A 30 x 25 mm solar panel of about 3 g has to be fixed on the deck of a toy car by a pupil who has no glue. The datum is the centre of the panel's flat back. Below it, the deck offers a rib 30 mm long and 10 mm wide, with open windows on both sides. Two leads, 1.3 mm thick, are soldered to the panel's back 13 mm toward the rear, at 11.3 mm either side of the centre line. These joints are 1.6 mm wide across the car. The leads curve in under the panel before they leave at its rear edge, and a tug on them must not reach the solder. The panel lies in full sun at up to 60 °C. The yearly need is 200,000.

Double-sided foam tape answers both needs at once: it sticks the panel down without tools, and its soft body can close round the leads. It is cut between its liners on a steel-rule die, which is cheap to make for a plain outline.

The pad is 3 mm thick, so a 1.3 mm lead can sink in and still leave 1.7 mm of foam below it. The adhesive holds the lead along its curve and takes a tug before the solder does.

It is 30 mm long, the full length of panel and rib. At 20 mm wide it reaches 10 mm from the centre line and stops 0.5 mm short of the solder joints. Only the rib carries it below, about 30 x 10 = 300 mm² less the deck's holes, which is ample for 3 g. The corners are rounded to 0.5 mm. How the adhesive holds at 60 °C is to be tested.

The model, in build123d:

```python
"""Tape pad. z = 0 is its face on the deck; the brief's datum, the centre of the panel's back, is at z = 3."""

from build123d import *

TAPE_L, TAPE_W, TAPE_T, TAPE_CORNER = 30, 20, 3, 0.5

with BuildPart() as tape:
    with BuildSketch():
        RectangleRounded(TAPE_L, TAPE_W, TAPE_CORNER)
    extrude(amount=TAPE_T)

result = tape.part
```
